Floor plate of a benchtop PCR instrument, 400 a year. Positions in mm: x from the front seam, y from the centreline.
- Room: x 0 to 636, y ±246; the side covers' lower bends have 6 mm inside radius.
- Foot studs M8: (28/600,±175).
- Threaded M6, screwed from below: columns (50,±190), (500,45), (394,-143.5), (134/354,55); runners (162.5/325.5,-140/10).
- Shaft bearing, M6 screws: (370/418,-190).
- Fan, 115 bore, blowing down: centre (244,-40), M4 on 105 square.
- Supplies, threaded M4: 150x70 about (470,175), 230x70 about (205,177).
- M4 screws: walls (14,±40/±200), (622,-200/40/100); door frame (100/210/320,-225.5); socket (214/274,70); earth (600,70); side covers (40/320/600,±231).
- Controller, M3: (439/523/607,-144/4), (607,-46), (439,-70).
- The plate clamp pulls the columns up and presses the runners down with 300 N.
- Instrument: 53 kg estimated, 65 kg allowed.

Nearly every neighbour needs only a flat seat and a hole, so this is a flat plate, 630 x 480 x 8 mm. It is laser-cut from 6061 aluminium, then drilled and tapped in a jig, which needs no casting tool for 400 a year.

Uncut it weighs 63 x 48 x 0.8 cm x 2.7 g/cm³ = 6.5 kg. Steel of the same size would add about 12 kg and use up the whole margin below 65 kg.

The long edges stop at y ±240, where the side covers' bends begin. The 8 mm thickness gives the M8 foot studs one diameter of thread. Columns, runners and supplies have their own threads, so they get clearance holes. Columns and runners stand on the same plate, so the clamp force closes through it and does not reach the feet.

Under the fan are seven slots, 8 mm wide with 8 mm webs. Their lengths, 66 to 116 mm, follow the fan's round bore and open about 52 cm² for the air.

CAD program (CadQuery, mm):

```python
"""Base."""

import math
import cadquery as cq


def grid(xs, ys):
    return [(x, y) for x in xs for y in ys]


def corners(w, h, at=(0, 0)):
    return grid((at[0] - w / 2, at[0] + w / 2), (at[1] - h / 2, at[1] + h / 2))


def row(count, pitch, middle=0):
    return [middle + (i - (count - 1) / 2) * pitch for i in range(count)]


def polar(radius, angle, at=(0, 0)):
    return at[0] + radius * math.cos(math.radians(angle)), at[1] + radius * math.sin(math.radians(angle))


LENGTH = 640
WIDTH = 500
SKIN = 4
CORNER_R = 10
DOOR_X = 244
FEET = grid((28, 600), (-175, 175))
PLATE_T = 8
REAR_X, FRAME_Y, POST_D = LENGTH - SKIN, -237.5, 20
BASE_EARTH = (600, 70)
BLOCK = BX, BY = DOOR_X, -40
RUNNER_X = 75.5
RUNNER_T = 12
SOCKET_Y = 121
REACH = 150
SWING = 90
OVERRUN = 1.5
PIVOT = (BX + REACH, BY - REACH)
ARM_W = 44
STOP_POST = polar((ARM_W + POST_D) / 2 / math.sin(math.radians(SWING / 2 - OVERRUN)), 90, PIVOT)
CLAMP_AT = (BX, 55)
GUIDES = grid(row(2, 220, BX), [CLAMP_AT[1]])
POSTS = [(50, -190), (50, 190), (500, 45), STOP_POST]
CONTROLLER_AT = (533, -70)
SUPPLY_AT = (470, 175)
LASER_SUPPLY_AT = (205, 177)
CLEAR = {3: 3.4, 4: 4.5, 5: 5.5, 6: 6.6}
STRIP_HOLES = grid(row(3, 280, LENGTH / 2), (-231, 231))
FRONT_FEET, REAR_FEET = grid([14], (-200, -40, 40, 200)), grid([REAR_X - 14], (-200, 40, 100))
FRAME_FEET = grid(row(3, 110, 210), [FRAME_Y + 12])
RUNNER_HOLES = grid(row(2, 2 * RUNNER_X + RUNNER_T, BX), (BY - 100, BY + 50))
FAN_HOLES = corners(105, 105, BLOCK)
BRACKET_FEET = grid(row(2, 60, BX), [BY + SOCKET_Y - 11])
SUPPLY_HOLES = (150, 70)
LASER_SUPPLY_HOLES = (230, 70)
CONTROLLER_HOLES = grid((-94, -10, 74), (-74, 74)) + [(74, 24), (-94, 0)]
BEARING_HOLES = grid(row(2, 48, PIVOT[0]), [PIVOT[1]])


def shifted(points, by):
    return [(x + by[0], y + by[1]) for x, y in points]


p = (
    cq.Workplane("XY", origin=(0, 0, PLATE_T))
    .moveTo(LENGTH / 2 - 3, 0)
    .rect(LENGTH - 10, WIDTH - 2 * CORNER_R)
    .extrude(-PLATE_T)
    .edges("|Z")
    .fillet(4)
)

for x in row(7, 16):
    p = (
        p.pushPoints([(BX + x, BY)])
        .slot2D(2 * round(math.sqrt(58 ** 2 - x ** 2)), 8, 90)
        .cutThruAll()
    )

result = (
    p.pushPoints(FEET).hole(8)
    .pushPoints(BEARING_HOLES).hole(6)
    .pushPoints(STRIP_HOLES + FRONT_FEET + REAR_FEET + FRAME_FEET + BRACKET_FEET + [BASE_EARTH]).hole(4)
    .pushPoints(shifted(CONTROLLER_HOLES, CONTROLLER_AT)).hole(3)
    .pushPoints(POSTS + GUIDES + RUNNER_HOLES).hole(CLEAR[6])
    .pushPoints(FAN_HOLES + corners(*SUPPLY_HOLES, SUPPLY_AT) + corners(*LASER_SUPPLY_HOLES, LASER_SUPPLY_AT))
    .hole(CLEAR[4])
)
```
